A vacuum coater's pumping cabinet needs a floor that carries its heavy units and lets in cooling air. Positions are x from the cabinet's middle and y rearward from the front base rail's centreline.

- Rests on three rails, each 50 wide, at y 0, 595 and 795. Corner posts leave 934 between them.
- Vane pump, 72 kg: M10 feet 300 x 220 apart, centred on (0, 595).
- Transformers with M6 feet: 15 kg at (330, 185), feet 150 x 130; 24 kg at (328, 390), feet 170 x 160.
- Fan at (75, 320), bore 114, blowing 170 m³/h upward; two M4 screws at opposite corners of a 104.8 square.
- Drip tray, M6: x 171 and 444, y 171 and 227. Its 25 mm drain passes down at (440, 270).
- Air receiver, M6: (-249, 564) and (-371, 666).
- Units are fitted from above. Indoors, occasional water drips.
- 25 a year.

The floor has to hold about 110 kg of pump and transformers and offer threads to units that are fitted from above. I cut it by laser from 6 mm mild steel plate, weld it to the base rails and paint it with the frame.

Six millimetres gives an M6 screw one diameter of thread, so the transformers, tray and receiver need no nuts. An M10 would find only four turns, so the pump has 11 mm clearance holes, with nuts welded underneath. Its feet straddle the middle rail, 85 from either edge.

The longest free span is 545. Both transformers taken at its middle give 380 N × 545 / 4 = 52 N m; on only 300 mm of width, clear of the fan and the drain, that is 29 MPa.

The fan draws through nine slots, 8 wide with 4 mm webs, cut in the plate itself, so there is no separate grille. The drain's hole is 30, which leaves 2.5 all round the pipe.

The part in FreeCAD (millimetres):

```python
"""Floor plate. The front base rail's centreline lies at y = 65 here, so every y is 65 more than in the brief; z = 0 is the underside."""

from math import sqrt
import FreeCAD as App
import Part
from FreeCAD import Vector

TUBE = 50
FRAME_X = 517
BASE_Y = (65, 860)
FLOOR_T = 6
PUMP_AT = (0, 660)
PUMP_FEET = (300, 220)


def corners(w, h, at=(0, 0)):
    return [(at[0] + i * w / 2, at[1] + j * h / 2) for i, j in ((-1, -1), (1, -1), (1, 1), (-1, 1))]


def holes(d, start, end, at=((0, 0),)):
    return [Part.makeCylinder(d / 2, end - start, Vector(x, y, start)) for x, y in at]


def slots(length, width, start, end, at):
    r = width / 2
    u = length / 2 - r
    tools = []
    for x, y in at:
        a, b = Vector(x - u, y - r, start), Vector(x + u, y - r, start)
        c, d = Vector(x + u, y + r, start), Vector(x - u, y + r, start)
        outline = Part.Wire([
            Part.LineSegment(a, b).toShape(),
            Part.Arc(b, Vector(x + u + r, y, start), c).toShape(),
            Part.LineSegment(c, d).toShape(),
            Part.Arc(d, Vector(x - u - r, y, start), a).toShape(),
        ])
        tools.append(Part.Face(outline).extrude(Vector(0, 0, end - start)))
    return tools


INNER_X = FRAME_X - TUBE
FLOOR_UNITS = {"Filament transformer": ((330, 250), (150, 130)), "Lamp transformer": ((328, 455), (170, 160))}  # place and foot holes
FAN_AT = (75, 385)
FAN_BORE = 114
FAN_HOLES = 104.8
FAN_SCREWS = corners(FAN_HOLES, FAN_HOLES)[::2]
TRAY_X = (190, 460)
TRAY_END_T = 3
TRAY_LEG_Y = (222, 306)
DRAIN_AT = (440, 335)
DRAIN_D = 25
TRAY_END_X, TRAY_FOOT_HOLES = (TRAY_X[0] - TRAY_END_T, TRAY_X[1]), [(-16, TRAY_LEG_Y[0] + 14), (-16, TRAY_LEG_Y[1] - 14)]
TRAY_SCREWS = [(x + u, y) for x in TRAY_END_X for u, y in TRAY_FOOT_HOLES]
RECEIVER_AT = (-310, 680)
RECEIVER_TURN = 230
RECEIVER_FEET = [(0, -80), (0, 80)]
RECEIVER = App.Placement(Vector(*RECEIVER_AT, 0), App.Rotation(Vector(0, 0, 1), RECEIVER_TURN))


def fan_grille(at, bore, screws, t):
    reach = (bore // 2 - 6) // 12 * 12
    tools = holes(4, 0, t, [(at[0] + x, at[1] + y) for x, y in screws])
    for y in range(-reach, reach + 1, 12):
        tools += slots(2 * round(sqrt((bore / 2) ** 2 - y**2)) - 6, 8, 0, t, [(at[0], at[1] + y)])
    return tools


plate = Part.makeBox(2 * (INNER_X - 1), BASE_Y[1] - BASE_Y[0], FLOOR_T, Vector(1 - INNER_X, BASE_Y[0], 0))
cuts = holes(11, 0, FLOOR_T, corners(*PUMP_FEET, PUMP_AT))
for at, feet in FLOOR_UNITS.values():
    cuts += holes(6, 0, FLOOR_T, corners(*feet, at))
cuts += fan_grille(FAN_AT, FAN_BORE, FAN_SCREWS, FLOOR_T)
receiver_screws = [RECEIVER.multVec(Vector(u, v, 0)) for u, v in RECEIVER_FEET]
cuts += holes(6, 0, FLOOR_T, TRAY_SCREWS + [(p.x, p.y) for p in receiver_screws])
cuts += holes(DRAIN_D + 5, 0, FLOOR_T, [DRAIN_AT])

result = plate.cut(cuts)
Part.show(result)
```
